A gripper's spindle motor has to come out of its frame from behind, complete with spindle, when it is repaired. This part holds it. Take the motor's front face as height 0 and the spindle as centre.

The motor is 32 mm across, with a 10.06 mm boss 2 mm high and four M3 threads on a 26 mm circle at 45°. The spindle, 6 mm thick, points up.

The frame is 24 mm deep, 12 mm each way from the spindle. Its opening is 33 mm wide below height 0 and 25.2 mm above height 5. Between them a groove on each side runs front to back, flat out to 20 mm from the centre. Two M3 threads lie in the frame's rear face, 16.5 mm either side, at height 10.5. Behind the frame 13 mm is free, in front 6 mm.

Closing the fingers pushes the motor up with up to 2000 N; opening pushes it down with 800 N. We need 4,000 yearly.

The thrust should go into the frame's grooves, with the screws only keeping the part from sliding back out. That asks for a shelf in the grooves and an upright on the rear face: an angle. It is sawn from extruded 6061-T6 in 40 mm lengths. The underside of the shelf is milled, as it has to fit the groove and seat the motor.

The shelf is 4.95 mm thick in the 5 mm groove. Upward thrust bears on about 7.4 mm of frame a side: 2000 / (2 × 7.4 × 24) = 6 MPa. Downward thrust hangs on the motor's screws and bends the shelf. Beside the centre hole 17.9 mm of its 28 mm depth is left: 400 N × 9.1 mm / 73 mm³ = 50 MPa.

The 10.1 mm centre hole is reamed, so the boss centres the spindle. Four 3.4 mm holes take the motor's screws. A plain angle has no room for the button heads of the rear two: these are 5.7 mm across and reach 9.19 + 2.85 = 12.04 mm from the centre, while the upright's inner face stands at 12 mm, with the extrusion's corner radius in front of it. So the profile has a groove 0.5 mm deep and 2 mm high along the foot of that face. The heads must also get down to it: a 6.5 mm end mill, sunk from above over each rear hole as far as the groove, cuts the face back to 9.19 + 3.25 = 12.44 mm there and leaves 2.56 mm of the upright.

The upright is 3 mm thick, 2.5 mm at the groove, and 14 mm high, with two clearance holes for the frame's threads.

CAD program (build123d, mm):

```python
"""Motor bracket. The spindle is the z axis, the motor's front face (the brief's height 0) lies at z = 47, and +x points to the rear."""

import math
from dataclasses import dataclass, replace
from build123d import *

RUN = 0.05
PITCH = {2: 0.4, 2.5: 0.45, 3: 0.5, 4: 0.7, 5: 0.8, 6: 1, 8: 0.5, 10: 1, 16: 1.5}  # from M8 on, fine threads
CLEAR = {2.5: 2.9, 3: 3.4, 4: 4.5, 5: 5.5, 6: 6.6}
FRAME = 24
MOTOR_FACE = 47
MOTOR_BOLTS = 26
NUT = 10
BRACKET_WIDE, BRACKET_HIGH, BRACKET_BACK, SHELF, SHELF_END = 40, 14, 3, 5, -13
HEAD_GROOVE, HEAD_MILL = (0.5, 2), 6.5  # room for the rear motor screws' heads: depth and height of the groove at the upright's foot, and the cutter that opens the way down to it
DOWN = (Align.CENTER, Align.CENTER, Align.MAX)


class Round(float):
    """Marks a corner of an outline as filleted; a plain number there is a chamfer."""


def polar(r, angle):
    return r * math.cos(math.radians(angle)), r * math.sin(math.radians(angle))


def circle_of(r, angles):
    return [polar(r, a) for a in angles]


def outline(points, plane=Plane.XZ):
    """A closed sketch through (u, v) or (u, v, corner)."""
    with BuildSketch() as sketch:
        with BuildLine():
            Polyline(*[p[:2] for p in points], close=True)
        make_face()
        for u, v, corner in (p for p in points if len(p) == 3):
            vertex = sketch.vertices().sort_by_distance((u, v, 0))[0]
            (fillet if isinstance(corner, Round) else chamfer)(vertex, float(corner))
    face = sketch.face()
    return plane * (face if face.normal_at().Z > 0 else -face)


def facing(origin, normal, x_dir=(1, 0, 0)):
    return Plane(origin, x_dir=x_dir, z_dir=normal)


def above(z):
    return Plane.XY.offset(z)


@dataclass
class Holes:
    """A pattern of holes in a face. kind: drill, flat (flat-bottomed), ream, tap, or mouth (only the countersink)."""
    face: Plane
    spots: list
    d: float
    depth: float
    kind: str = "drill"
    through: bool = False
    sink: float = 0

    core = property(lambda h: round(h.d - PITCH[h.d], 2))
    core_depth = property(lambda h: h.depth + 2 * PITCH[h.d])
    places = property(lambda h: [h.face.location * Pos(*spot) for spot in h.spots])

    def far_mouths(self):
        """The chamfers at the other end of through holes."""
        back = facing(self.face.origin - self.face.z_dir * self.depth, -self.face.z_dir, self.face.x_dir)
        return replace(self, face=back, spots=[(x, -y) for x, y in self.spots], kind="mouth")


def drill(*patterns):
    """Cuts hole patterns into the part that is being built."""
    for h in patterns:
        with Locations(*h.places):
            if h.kind != "mouth":
                Cylinder(h.d / 2, h.depth, align=DOWN, mode=Mode.SUBTRACT)
            if h.kind == "tap" and not h.through:
                Cylinder(h.core / 2, h.core_depth, align=DOWN, mode=Mode.SUBTRACT)
            if h.sink:
                Cone(0, h.sink / 2, h.sink / 2, align=DOWN, mode=Mode.SUBTRACT)


DIAGONALS = [45, 135, 225, 315]


def both_sides(points):
    """An outline from its +y half."""
    return points + [(-p[0], *p[1:]) for p in points[::-1]]


def side_face(x):
    """A face that looks along +x, with (y, z) as its coordinates."""
    return Plane.YZ.offset(x)


BRACKET_SPOTS = both_sides([(BRACKET_WIDE / 2 - 3.5, MOTOR_FACE + BRACKET_HIGH - 3.5)])
SHELF_TOP = MOTOR_FACE + SHELF - RUN
BRACKET_HOLES = [Holes(above(SHELF_TOP), [(0, 0)], NUT + 0.1, SHELF, "ream", True), Holes(above(SHELF_TOP), circle_of(MOTOR_BOLTS / 2, DIAGONALS), CLEAR[3], SHELF, through=True),
                 Holes(side_face(FRAME / 2 + BRACKET_BACK), BRACKET_SPOTS, CLEAR[3], BRACKET_BACK, through=True),
                 Holes(above(MOTOR_FACE + BRACKET_HIGH), circle_of(MOTOR_BOLTS / 2, DIAGONALS[::3]), HEAD_MILL, BRACKET_HIGH - SHELF - HEAD_GROOVE[1] / 2, "flat")]  # over the rear two, and ends within the groove


def bracket_section(stock=0.0):
    """An angle, as (x, z). stock: what is milled off under the shelf."""
    wall, back, floor, top = FRAME / 2, FRAME / 2 + BRACKET_BACK, MOTOR_FACE - stock, MOTOR_FACE + BRACKET_HIGH
    root, roof = wall + HEAD_GROOVE[0], SHELF_TOP + HEAD_GROOVE[1]
    return [(SHELF_END, floor), (back, floor), (back, top), (wall, top), (wall, roof), (root, roof), (root, SHELF_TOP), (SHELF_END, SHELF_TOP)]


with BuildPart() as bracket:  # slides into the frame from behind, with the whole spindle drive on it
    extrude(outline(bracket_section()), BRACKET_WIDE / 2, both=True)
    drill(*BRACKET_HOLES)

result = bracket.part
```
